Four uprights carry the load rails of a mobile robot above its floor plates. Measure from the post's axis and the floor plate's top face.

- The floor is 3 mm mild steel. The rail, a mild-steel flat 40 wide and 8 thick, has its underside 207 mm higher and is centred on the axis.
- Two M5 holes are tapped right through the rail above the post, 12.5 mm either side of the axis across the rail. The tap needs room below.
- At two of the posts, the edge of an electronics plate stands 12 mm from the axis, along the rail.
- Worst load, if the payload is badly placed: the full 490 N over one post. Braking adds up to 100 N along the rail.
- Dry indoor use; 800 needed a year.

A rectangular tube of 40 × 20 × 2 mm, sawn square to 207 mm, needs no other work. It is mild steel, so it welds to floor and rail, and it is powder coated with the frame.

- The 40 mm side matches the rail's width. The 20 mm side reaches 10 mm from the axis and leaves 2 mm to the electronics plate.
- The tube is open inside over 36 × 16 mm. Both M5 holes lie over that opening, so the tap runs into free space; a solid bar would need blind holes.
- Stress is low. 490 N on about 214 mm² is 2.3 MPa, and braking adds at most 100 × 207 / 1,340 = 15 MPa. The tube's outline matters more than its strength, as it spreads the load over the thin floor.

CAD program (build123d, mm):

```python
"""Post."""

from build123d import *

HEIGHT = 330
DECK_T = 4
SHELL_TOP = HEIGHT - DECK_T
CASTOR_H = 100
PLATE = 8  # thickness of the rail, and of the castor pads under the floor
PAN_Z = CASTOR_H + PLATE
PAN_T = 3
PAN_TOP = PAN_Z + PAN_T
POST_W = 40
POST_D = 20
POST_WALL = 2
RAIL_Z = SHELL_TOP - PLATE

with BuildPart() as post:
    with BuildSketch():
        RectangleRounded(POST_D, POST_W, 2 * POST_WALL)
        RectangleRounded(POST_D - 2 * POST_WALL, POST_W - 2 * POST_WALL, POST_WALL, mode=Mode.SUBTRACT)
    extrude(amount=RAIL_Z - PAN_TOP)

result = post.part
```
